- Base of a robot's neck. It joins an aluminium spine, which carries the camera head, to a bridge in the frame.
- Datum: middle of the opening in the plastic skin through which it passes, 144 x 132 mm with 12 mm corners; x forward.
- A foam seal, 3 mm wide, fills the space between this part and the skin.
- Below: the bridge, with four M8 nuts at x -48 and +32, y ±35.
- Above: the spine, a channel 124 mm wide outside with 4 mm walls, which rises from this part. Its two side walls stand right and left, their middles at y ±60, and run fore and aft.
- A cable gland M32 x 1.5 passes through at x -8, y 0.
- Load: 200 N sideways, 415 mm above its top face.
- Outdoors; 100 a year.

A sideways push makes 200 × 0.415 = 83 N m at this plate. One wall of the spine lifts and the other presses, 120 mm apart, with 83 / 0.12 = 690 N each.

The bolts sit 25 mm inside those walls, so the plate bends by 690 × 25 = 17 N m. Across the bolt line 122 mm of width remains between the holes. At 6 mm thick the modulus is 732 mm³ and the stress 24 MPa. That matters because the spine is welded on, and 5052 softened by welding yields at about 90 MPa.

The outline is 140 x 128 mm with 10 mm corners, 2 mm inside the opening all round. The 3 mm seal is thus squeezed by a third.

Four 9 mm holes take the M8 screws, and one of 32.5 mm the gland. A flat plate with plain holes comes finished from the laser. It is powder-coated together with the welded neck.

CAD program (OpenSCAD, mm):

```openscad
// Neck foot. x counts from the robot's drive axle, so the middle of the skin's opening lies at x = -232; z = 0 is the plate's underside.

$fn = 96;

SIDES = [-1, 1];  // right, left
CLEAR_M8 = 9;  // ISO 273 medium clearance hole
NECK_OPENING = [144, 132, 12, [-232, 0]];  // length, width, corner radius, middle
NECK_PLATE_T = 6;
FOOT_BOLTS = [for (x = [-280, -200], s = SIDES) [x, s * 35]];
GLAND_X = -240;
GLAND_THREAD = 32;
eps = 0.01;

module holes(spots, d, depth) {
    for (at = spots)
        translate([at[0], at[1], -eps])
            cylinder(d = d, h = depth + 2 * eps);
}

module pad(length, width, r, at = [0, 0]) {
    translate(at)
        offset(r = r)
            square([length - 2 * r, width - 2 * r], center = true);
}

// The outline of an opening of the shell, grown all round.
module round_opening(opening, grow = 0) {
    pad(opening[0] + 2 * grow, opening[1] + 2 * grow, opening[2] + grow, opening[3]);
}

module foot_outline(grow = 0) {
    round_opening(NECK_OPENING, grow - 2);
}

difference() {
    linear_extrude(NECK_PLATE_T) foot_outline();
    holes(FOOT_BOLTS, CLEAR_M8, NECK_PLATE_T);
    holes([[GLAND_X, 0]], GLAND_THREAD + 0.5, NECK_PLATE_T);
}
```
